- One of two jaws that draw a tool holder into a spindle nose. Positions are for the clamped state: radius from the spindle axis, z rearwards from the tool face.
- Window that guides it: 11 wide, z 2 to 16.5, corners 0.4.
- Cross screw at z 7.5: M8 x 1 right hand, reaching radius 12. A hex key reaches it from outside, through the jaw.
- Holder: an inner shoulder at 30° to the tool face, at z 15 on radius 13 and further forward outside that. The jaw pushes it rearwards with up to 11,000 N.
- Travel: 2.7 inwards to release, when it must clear a 26 bore; 1 more to lift an ejector, whose 45° ramp, from radius 5 at z 2 to radius 3.1 at z 3.9, it then meets; 0.7 outwards in reserve.
- A 3 mm pin across the window, centred at radius 9.4, z 16.5, stops it outwards. The ejector's blade, with its face at radius 1.5, stops it inwards.
- 300 a year; coolant and chips.

The shoulder contact decides the material. The face spans radius 13 to 15.2 and is 10.9 wide, about 28 mm². 11,000 N of pull is 12,700 N square to the face, so roughly 460 MPa of pressure, sliding. I mill the jaw from 31CrMoV9 and nitride it.

It is 10.92 wide in the 11 window, with 0.5 chamfers at the corners, which clear the 0.4 radii. With 0.3 chamfers, when the pull seats the jaw on the window's front wall, it would ride on the radii, 0.005 to 0.010 mm off the wall. The M8 thread leaves 1.5 mm on each side and runs right through, so the key can pass.

The outer end, at radius 15.2, comes in by 2.7 on release; its corners then measure 25.4 across and clear the 26 bore. A 45° bevel, 2.5 high at the inner front corner, reaches the ejector's ramp at that point, so each further millimetre inwards lifts the ejector by one.

At the rear inner edge a heel 2 mm thick stays standing, hollowed to the pin's radius. It meets the pin after 0.7 of extra travel.

CAD program (CadQuery, mm):

```python
"""Key jaw."""

from math import radians, tan
import cadquery as cq

SLIP = 0.04
KEY_AT = 7.5
WINDOW_FROM = 2
WINDOW_TO = 16.5
WINDOW_W = 11
JAW_IN = 5.2
JAW_OUT = 15.2
SHOULDER_R = 13
SHOULDER_ANGLE = 30
RAMP = 2.5
JAW_EDGE = 0.5  # clears the window's 0.4 corner radii
STOP_D = 3
HEEL = 2
THREAD_D = 8

JAW_W, JAW_FROM, JAW_TO = WINDOW_W - 2 * SLIP, WINDOW_FROM + SLIP, WINDOW_TO - SLIP
SHOULDER_Z = JAW_TO - STOP_D / 2
JAW_DROP = (JAW_OUT - SHOULDER_R) * tan(radians(SHOULDER_ANGLE))

guide = (
    cq.Workplane("YZ", origin=(JAW_IN, 0, (JAW_FROM + JAW_TO) / 2))
    .box(JAW_W, JAW_TO - JAW_FROM, JAW_OUT, centered=(True, True, False))
    .edges("|X")
    .chamfer(JAW_EDGE)
)
ramp = (
    cq.Workplane("XZ", origin=(JAW_IN, 0, WINDOW_FROM))
    .polygon(4, 2 * RAMP)
    .extrude(JAW_W, both=True)
)
# leaves a heel that fits round the stop pin
stop_slot = (
    cq.Workplane("XZ", origin=(JAW_IN + HEEL + JAW_OUT / 2, 0, JAW_TO))
    .slot2D(JAW_OUT, STOP_D)
    .extrude(JAW_W, both=True)
)
clamp_thread = (
    cq.Workplane("YZ", origin=(JAW_IN, 0, KEY_AT))
    .circle(THREAD_D / 2)
    .extrude(JAW_OUT)
)

jaw = (
    cq.Workplane("XZ")
    .polyline([
        (0, JAW_FROM),
        (JAW_OUT, JAW_FROM),
        (JAW_OUT, SHOULDER_Z - JAW_DROP),
        (SHOULDER_R, SHOULDER_Z),
        (SHOULDER_R, JAW_TO),
        (0, JAW_TO),
    ])
    .close()
    .revolve(360, (0, 0, 0), (0, 1, 0))
    .intersect(guide)
    .cut(ramp)
    .cut(stop_slot)
    .cut(clamp_thread)
)

result = jaw
```
